The right thigh of our exoskeleton hangs from a hip gear, and this part joins the two. It must let the thigh be set to 430, 445 or 460 mm.

From the hip axis: X backward, Y down the thigh is negative, Z inward from the gear's output face. Angles run from X toward Y.

- The gear's foot is at Z = -2, with a 90 mm spigot and twelve M4 screws on 102 mm from 0°, reaching 7 mm past the foot.
- An 84 mm spacer on the gear's output turns inside this part, from Z = 0 inward past Z = 8.
- The thigh's plate lies against Z = 8. It has M5 threads in two columns, X = 18 and 33, at 15 mm pitch; at 430 mm they run from Y = -352 to -247.
- At 430 mm a 110 mm knee drum lies with its axis at Y = -430.
- A 16 mm buffered post at radius 65 stops the hip at -25° and 110°, with 180 Nm.
- A sensor sector sits on the inner side: M3 at radius 49, at 15°, 75° and 135°.
- An electronics housing sits on the outer side: M4 at (25.5, -90) and (25.5, -145).

Working torque is 90 Nm. Two a year.

The hip's torque bends this part in its own plane, so a flat bar on edge to the load suits it. It is milled from 10 mm 7075 plate, all from the gear's side.

The bar is 44 mm wide. At a pair of screw holes its modulus is about 2,930 mm³, so 90 Nm gives 31 MPa and the 180 Nm stop 61 MPa.

Eight plain 5.5 mm holes match the plate's threads in two groups, at Y = -277 and -292 and at -337 and -352. Spreading the groups shares the torque over a longer base, and moving the bar by one or two pitches sets the length. The end stops at Y = -368, 7 mm short of the knee drum at the shortest setting.

Round the gear the head is a 110 mm disc. Its rim stays 2 mm clear of the buffer between the two stops, where lugs with 8 mm hollows catch it. The sector's threads lie midway between the gear's. Large hollow radii lead the head into the bar without a notch.

The part in FreeCAD (millimetres):

```python
"""Thigh bar right."""

import FreeCAD as App
import Part
from FreeCAD import Vector
from math import asin, atan2, cos, degrees, hypot, radians, sin

THIGH = 430
HIP_EXTENSION = 25
HIP_FLEXION = 110
LEAD = 0.5
CLEAR = {3: 3.4, 4: 4.5, 5: 5.5, 6: 6.6}
GEAR_D = 110
GEAR_FOOT = 2
GEAR_SPIGOT_D = 90
GEAR_SCREWS = 12
GEAR_CIRCLE = 102
DRIVE_PLATE = (-8, GEAR_FOOT)  # inner and outer face, with Z outward, before mirroring
STOP_RADIUS = 65
BUFFER_D = 16
SECTOR_SCREW_R = 49
SECTOR_SCREW_ANGLES = (-60, 0, 60)
HIP_SECTOR = 75
BAR_X = (3.5, 47.5)
BAR_SCREW_X = (18, 33)
BAR_SCREW_Y = (78, 93, 138, 153)
HIP_BOX_SCREWS = ((25.5, -90), (25.5, -145))


def polar(radius, angle, *more, about=(0, 0)):
    return (about[0] + radius * cos(radians(angle)), about[1] + radius * sin(radians(angle)), *more)


def ring(diameter, count, first=0.0, about=(0, 0)):
    return [polar(diameter / 2, first + 360 * k / count, about=about) for k in range(count)]


def grid(xs, ys):
    return [(x, y) for y in ys for x in xs]


def heading(a, b):
    """The direction of the tangent from one circle (x, y, r) to the next."""
    return degrees(atan2(b[1] - a[1], b[0] - a[0]) - asin((b[2] - a[2]) / hypot(b[0] - a[0], b[1] - a[1])))


def belt(circles, z=0.0):
    """The face inside a belt laid anticlockwise round circles (x, y, r); a negative r is a hollow."""
    rim = lambda c, way: Vector(*polar(c[2], way - 90, z, about=c))
    following = [*circles[1:], circles[0]]
    ways = [heading(a, b) for a, b in zip(circles, following)]
    edges = []
    for here, after, come, go in zip(circles, following, [ways[-1], *ways[:-1]], ways):
        sweep = (go - come) % 360 if here[2] > 0 else -((come - go) % 360)
        edges.append(Part.Arc(rim(here, come), rim(here, come + sweep / 2), rim(here, go)).toShape())
        edges.append(Part.LineSegment(rim(here, go), rim(after, go)).toShape())
    return Part.Face(Part.Wire(edges))


def holes(points, diameter, z0=-100, z1=100):
    return [Part.makeCylinder(diameter / 2, z1 - z0, Vector(x, y, z0)) for x, y in points]


def seat(diameter, mouth, floor):
    """A bore with a lead-in at its mouth."""
    r = diameter / 2
    section = [(0, mouth), (r + LEAD, mouth), (r, mouth - LEAD), (r, floor), (0, floor), (0, mouth)]
    profile = Part.Face(Part.makePolygon([Vector(x, 0, z) for x, z in section]))
    return profile.revolve(Vector(0, 0, 0), Vector(0, 0, 1), 360)


def sector_holes(middle):
    return [polar(SECTOR_SCREW_R, middle + a) for a in SECTOR_SCREW_ANGLES]


def stop_notch(first, last, rim):
    """Circles of a rim that is cut back for a stop post, which travels between the two angles."""
    lug = lambda angle: polar(STOP_RADIUS + 3, angle, 4)
    rest = lambda angle: polar(STOP_RADIUS, angle, -BUFFER_D / 2)
    return [lug(first - 11), rest(first), (0, 0, rim), rest(last), lug(last + 11)]


def gear_mount():
    """Pilot bore and bolt circle of the gear's outer ring."""
    return [seat(GEAR_SPIGOT_D, DRIVE_PLATE[1], DRIVE_PLATE[0]), *holes(ring(GEAR_CIRCLE, GEAR_SCREWS), 4)]


def make_thigh_bar():
    """The left leg's twin, from the hip axis with Z outward; mirrored below for the right leg. Carries the hip drive, and is screwed to the thigh's plate."""
    (x0, x1), end = BAR_X, 62 - THIGH
    outline = belt([
        *stop_notch(-HIP_EXTENSION, HIP_FLEXION, GEAR_D / 2),
        (0, 0, GEAR_D / 2),
        (x0 - 40, -112, -40),
        (x0 + 5, end + 5, 5),
        (x1 - 12, end + 14, 12),
        (x1 + 30, -95, -30),
    ], DRIVE_PLATE[0])
    bar = outline.extrude(Vector(0, 0, DRIVE_PLATE[1] - DRIVE_PLATE[0]))
    return bar.cut([
        *gear_mount(),
        *holes(sector_holes(HIP_SECTOR), 3),
        *holes(grid(BAR_SCREW_X, [y - THIGH for y in BAR_SCREW_Y]), CLEAR[5]),
        *holes(HIP_BOX_SCREWS, 4),
    ])


piece = make_thigh_bar()

result = piece.mirror(Vector(0, 0, 0), Vector(0, 0, 1))
Part.show(result)
```
